This base carries a benchtop robot in a dry workshop, 200 a year; x runs right and y rearward from the machine's datum, heights from the bench. Its underside rests on four M8 feet, 13 mm high, at (±116, −15) and (±116, 320), and at height 37 it seats two 20 mm columns (x ±140, y 130 to 300; M8 at y 150, 215, 280, 6 mm dowel at 250; 45 kg and 140 N jolts together) and two 20 mm risers (x ±82, ending at y 28; M6 at −22, 14, 4 mm dowels at −33, 23), whose noses hang down ahead of y −42.5. At height 38 it takes M5 units on patterns of 204 x 40 round (0, 125) and 116 x 80 round (0, 283) and at (−114, 166), (−114, 258), (−13, −8), (63, −8), M6 brackets at (±128, 4), and M4 camera parts at (−50, 0.5), (−34, 0.5), (22, 35), (66, 35).

Columns and risers must stand level with each other, and the robot's jolts must find some weight beneath them. A 25 mm steel plate, 300 x 389 mm, fills the height between feet and units and weighs about 22 kg. It is plasma-cut, drilled in a jig and powder-coated, with the seats, dowel holes and threads masked: a coat of some 0.1 mm would put the seats out of level and keep the dowels out.

A cut plate isn't flat enough to set the columns' direction, so four seats are milled 1 mm deep in one set-up. They reach 3 mm beyond the pieces on them, except at the plate's edges. The column seats run out at the sides and the riser seats at the front, so the cutter leaves no corner there. The front edge stops at y −41, 1.5 mm short of the risers' noses, so the rough cut edge never places them.

Column and riser screws come up from below through clear holes. The dowel holes are blind, 10 and 8 mm deep. The feet's threads are tapped from below, everything else from above. The corners are cut off by 18 mm.

CAD program (build123d, mm):

```python
"""Base."""

from collections import namedtuple
from build123d import *

GLAND_THREAD = 20
BASE_W, BASE_FRONT, BASE_BACK, BASE_Z, BASE_T, BASE_CLIP = 300, -41, 348, 38, 25, 18
BASE_LOW = BASE_Z - BASE_T
SEAT_Z, SEAT_MARGIN, SEAT_R = BASE_Z - 1, 3, 5      # milled seats of columns and risers
BASE_SPARE = [(x, y) for x in (-40, 0, 40) for y in (-25, -6)]
FEET = [(x, y) for y in (-15, 320) for x in (-116, 116)]
COLUMN_T = 20
COLUMN_X = 140
COLUMN_BACK = 300
COLUMN_TOE = (130, 48)
COLUMN_LOW_SCREWS, COLUMN_LOW_DOWEL = (150, 215, 280), 250
DOCK_PIVOT = (128, 4)
RISER_T = 20
RISER_X = 82
RISER_BACK = 28
RISER_SCREWS_Y = (-22, 14)
RISER_DOWELS_Y = (-33, 23)
TRAY_Y = 125
FEEDER_PITCH = (204, 40)
VIBRATOR_Y = 283
VIBRATOR_PITCH = (116, 80)
CONTROLLER_AT = (-114, 212)
LIGHT_BOX_AT = (25, -8)
CONTROLLER_SCREWS, LIGHT_BOX_SCREWS = [(0, -46), (0, 46)], [(-38, 0), (38, 0)]
CAMERA_W = 29
LOW_CAMERA_AT = (-42, 35)
MIRROR_AT = (44, 35)
MIRROR_PITCH = 44
BRACKET_SCREW = 20
BRACKET_SCREWS_X = (-8, 8)
PITCH = {2: 0.4, 2.5: 0.45, 3: 0.5, 4: 0.7, 5: 0.8, 6: 1, 8: 1.25, GLAND_THREAD: 1.5}
TAP_DRILL = {2: 1.6, 2.5: 2.05, 3: 2.5, 4: 3.3, 5: 4.2, 6: 5, 8: 6.8, GLAND_THREAD: 18.5}
CLEAR = {2.5: 2.9, 3: 3.4, 4: 4.5, 5: 5.5, 6: 6.6, 8: 9}
SINK = {3: (6, 3.2), 4: (8, 4.4), 5: (10, 5.4), 6: (11, 6.4), 8: (14, 8.5)}
TIGHT = -0.02
Z = Vector(0, 0, 1)
ADD, CUT = Mode.ADD, Mode.SUBTRACT
STANDING = (Align.CENTER, Align.CENTER, Align.MIN)


def level(points, z, origin=(0, 0)):
    return [(origin[0] + x, origin[1] + y, z) for x, y in points]


def square_of(a, b):
    return [(x, y) for x in (-a / 2, a / 2) for y in (-b / 2, b / 2)]


def pad(w, h, r, z0, z1, at=(0, 0), mode=ADD):
    """A rectangle with round corners, extruded along z."""
    with BuildSketch(Plane.XY.offset(z0)) as outline:
        with Locations(at):
            RectangleRounded(w, h, r)
    extrude(outline.sketch, z1 - z0, mode=mode)


def prism(points, z0, z1, plane=Plane.XY, mode=ADD):
    """A polygon, extruded; a third number on a corner is its radius."""
    with BuildSketch(plane.offset(z0)) as outline:
        Polygon(*[p[:2] for p in points], align=None)
        for x, y, r in (p for p in points if len(p) == 3):
            fillet(outline.vertices().sort_by_distance((x, y, 0))[0], r)
    extrude(outline.sketch, z1 - z0, dir=plane.z_dir, mode=mode)


Holes = namedtuple("Holes", "kind d at way depth through sink", defaults=(False, None))


def screw_holes(m, at, way, depth, sunk=False):
    return Holes("drill", CLEAR[m], at, way, depth, True, SINK[m] if sunk is True else sunk or None)


def pilot_of(row):
    """Diameter and depth of the drilled hole under a thread or a reamed seat."""
    if row.kind == "tap":
        return TAP_DRILL[row.d], row.depth + 3 * PITCH[row.d]
    return (row.d, row.depth) if row.kind == "drill" else (round(row.d - 0.2, 1), row.depth + (row.kind == "ream"))


def holes(rows):
    for row in rows:
        steps = [(row.d, row.depth)] + ([] if row.through or row.kind in ("drill", "dowel") else [pilot_of(row)]) + ([row.sink] if row.sink else [])
        with Locations(*[Plane(p, z_dir=-row.way) for p in row.at]):
            for d, depth in steps:
                Cylinder(d / 2, depth, align=STANDING, mode=CUT)
            if row.kind == "dowel":
                with Locations((0, 0, row.depth)):
                    Cone(pilot_of(row)[0] / 2, 0, 0.3 * pilot_of(row)[0], align=STANDING, mode=CUT)


SIDES = (-1, 1)
CAMERA_FEET = [(x, -CAMERA_W / 2 - BRACKET_SCREW) for x in BRACKET_SCREWS_X]
COLUMN_LOW_AT = [(s * COLUMN_X, y) for s in SIDES for y in COLUMN_LOW_SCREWS]
LOW_DOWELS_AT = [(s * COLUMN_X, COLUMN_LOW_DOWEL) for s in SIDES]
RISER_AT = [(s * RISER_X, y) for s in SIDES for y in RISER_SCREWS_Y]
RISER_DOWELS_AT = [(s * RISER_X, y) for s in SIDES for y in RISER_DOWELS_Y]
DOCKS_AT = [(s * DOCK_PIVOT[0], DOCK_PIVOT[1]) for s in SIDES]
FEEDER_SCREWS, VIBRATOR_SCREWS, MIRROR_SCREWS = square_of(*FEEDER_PITCH), square_of(*VIBRATOR_PITCH), [(s * MIRROR_PITCH / 2, 0) for s in SIDES]
UNITS_AT = [p[:2] for screws, at in ((FEEDER_SCREWS, (0, TRAY_Y)), (VIBRATOR_SCREWS, (0, VIBRATOR_Y)), (CONTROLLER_SCREWS, CONTROLLER_AT), (LIGHT_BOX_SCREWS, LIGHT_BOX_AT))
            for p in level(screws, 0, at)]
RUN_OUT = 2 * SEAT_R
BASE_SEATS = [(s * x, (y0 + y1) / 2, w + 2 * SEAT_MARGIN, y1 - y0 + 2 * SEAT_MARGIN) for s in SIDES for x, w, y0, y1 in (
    (COLUMN_X + RUN_OUT / 2, COLUMN_T + RUN_OUT, COLUMN_TOE[0], COLUMN_BACK), (RISER_X, RISER_T, BASE_FRONT - RUN_OUT, RISER_BACK))]
BASE_OUTLINE = [(s * x, y) for s in SIDES for x, y in [(BASE_W / 2 - BASE_CLIP, BASE_FRONT), (BASE_W / 2, BASE_FRONT + BASE_CLIP),
                (BASE_W / 2, BASE_BACK - BASE_CLIP), (BASE_W / 2 - BASE_CLIP, BASE_BACK)][::s]]
FOOT_HOLES = [Holes("tap", 8, level(FEET, BASE_LOW), -Z, BASE_T, True)]
BASE_HOLES = [
    screw_holes(8, level(COLUMN_LOW_AT, SEAT_Z), Z, SEAT_Z - BASE_LOW),
    screw_holes(6, level(RISER_AT, SEAT_Z), Z, SEAT_Z - BASE_LOW),
    Holes("dowel", 6 + TIGHT, level(LOW_DOWELS_AT, SEAT_Z), Z, 10),
    Holes("dowel", 4 + TIGHT, level(RISER_DOWELS_AT, SEAT_Z), Z, 8),
    Holes("tap", 6, level(DOCKS_AT, BASE_Z), Z, 13),
    Holes("tap", 5, level(UNITS_AT + BASE_SPARE, BASE_Z), Z, 12),
    Holes("tap", 4, level(CAMERA_FEET, BASE_Z, LOW_CAMERA_AT) + level(MIRROR_SCREWS, BASE_Z, MIRROR_AT), Z, 9)]

with BuildPart() as base:
    prism(BASE_OUTLINE, BASE_LOW, BASE_Z)
    for x, y, w, d in BASE_SEATS:
        pad(w, d, SEAT_R, SEAT_Z, BASE_Z, (x, y), CUT)
    holes(FOOT_HOLES + BASE_HOLES)

result = base.part
```
